Needed: the piece that joins a robot's upper arm to the fork of its elbow. Heights count from the elbow axis, which runs sideways.

- Above: the upper-arm drive's cup, rim 52 across, underside 32.3 high, M2.5 threads 19.25 fore and aft and 13.5 to each side. Cable notches at both sides of the rim, from 21 mm out, stay open.
- Fork arms, 22 wide and 4 thick, with inner faces 18.5 to each side, fixed 28.5 high. The driving arm has M3 holes 3.3 fore and aft and 2.5 mm spring pins at 8.5; the other has M3 holes at 6.5.
- Below: the forearm's barrel, radius 23.2, turning from 0 to 115°. The forearm hangs from it, its front 16.5 mm before the middle, and swings up forward.
- A metal nose on the forearm, 14 wide and rounded above 26 high, must be stopped 11 mm behind the middle, 4° past straight.
- Peak torque 9 N m. 200 a year.

Between the cup's rim and the barrel there are only 9.1 mm, and both the fork's threads and the end stop have to fit there. I mill it from 6061 plate in two set-ups and tap its ends in a jig.

A block 7 mm thick, 22 wide and 37 long spans the fork. It clears the barrel by 2.1 mm and has room for M3 threads 7.5 deep. The spring pins take the torque: 9 / 0.017 = 530 N each, so the screws only clamp.

The cup's screws lie further out, and there a 3 mm plate, 46 fore and aft, is enough. It can't be deeper: at 115° the forearm's front clears its front edge by only 0.3 mm. The screws' heads are sunk. Their countersinks, 5.7 across, break the plate's round edge by 0.35 mm, but each hole keeps a wall of 1 mm there. At the sides everything stops at 18.5 mm, which leaves the cable notches open.

The block's rear flank, 11 mm behind the middle, is the end stop. The nose's flat meets it over only 0.7 mm of height. There, 25.7 mm from the axis, 9 N m presses with 350 N, or 36 MPa.

CAD program (CadQuery, mm):

```python
"""Elbow bridge. The origin is the shoulder's centre, 102 above the elbow axis; x runs along that axis, z up."""

import math
import cadquery as cq

UPPER_ARM = 102
GAP = 0.5
PITCH = {2: 0.4, 2.5: 0.45, 3: 0.5, 4: 0.7, 5: 0.8}  # ISO 261 coarse
CLEAR = {2: 2.4, 2.2: 2.6, 2.5: 2.9, 2.9: 3.4, 3: 3.4, 4: 4.5, 5: 5.5}  # ISO 273 medium
SINK = 2.24  # ISO 10642 head, times the thread
DRILL_POINT = 140
LENGTH = 30
ARM_PITCH, ARM_SCREW, DRIVE_PITCH, PIN_PITCH, ARM_PIN = 13, 3, 6.6, 17, 2.5
RIM, RIM_PCD, RIM_SCREW = 52, 47, 2.5
PLATE = 3
FACE = PLATE + GAP  # the output face stands this far off the housing
RIM_ANGLE = 55
SHOULDER_BRIDGE, ARM_BRIDGE, ELBOW_FORK, ELBOW_BRIDGE = 29, 7, 28.5, (23, 11)


def polar(r, angle):
    return r * math.cos(math.radians(angle)), r * math.sin(math.radians(angle))


def turned(profile):
    """A solid of revolution about x from (x, radius) corners."""
    return cq.Workplane("XY").polyline(profile).close().revolve(360, (0, 0, 0), (1, 0, 0))


def point(r):
    """The length of a drill's point."""
    return r / math.tan(math.radians(DRILL_POINT / 2))


def plain(d, depth):
    """A blind drilled hole from x = 0 towards -x."""
    r = d / 2
    return turned([(0, 0), (0, r), (-depth, r), (-depth - point(r), 0)])


def tapped(d, depth):
    """A blind thread, drilled three pitches deeper."""
    core, end = (d - PITCH[d]) / 2, depth + 3 * PITCH[d]
    return turned([(0, 0), (0, d / 2), (-depth, d / 2), (-depth, core), (-end, core), (-end - point(core), 0)])


cup_depth = LENGTH + 0.2
ELBOW_BRIDGE_TOP = -SHOULDER_BRIDGE - ARM_BRIDGE - FACE - cup_depth

span = LENGTH / 2 + FACE  # from the middle of a module to the inner face of either fork arm
wide, narrow = ELBOW_BRIDGE
top = cq.Workplane("XY", origin=(0, 0, ELBOW_BRIDGE_TOP))

# The four screws of the cup
rim_x, rim_y = polar(RIM_PCD / 2, RIM_ANGLE)
plate = (
    top.circle(RIM / 2)
    .extrude(-PLATE)
    .intersect(top.rect(2 * span, 2 * wide).extrude(-PLATE))
    .faces("<Z")
    .workplane(origin=(0, 0, ELBOW_BRIDGE_TOP - PLATE))
    .rect(2 * rim_x, 2 * rim_y, forConstruction=True)
    .vertices()
    .cskHole(CLEAR[RIM_SCREW], round(SINK * RIM_SCREW + 0.1, 1), 90)
)
bridge = plate.union(top.rect(2 * span, 2 * narrow).extrude(-ARM_BRIDGE))

# The holes for the fork; the drive arm lies at +x
z = ELBOW_FORK - UPPER_ARM
screw = tapped(ARM_SCREW, 7.5)
pin = plain(ARM_PIN, 6.5)
for side in (-1, 1):
    bridge = (
        bridge.cut(screw.translate((span, side * DRIVE_PITCH / 2, z)))
        .cut(screw.rotate((0, 0, 0), (0, 0, 1), 180).translate((-span, side * ARM_PITCH / 2, z)))
        .cut(pin.translate((span, side * PIN_PITCH / 2, z)))
    )

result = bridge
```
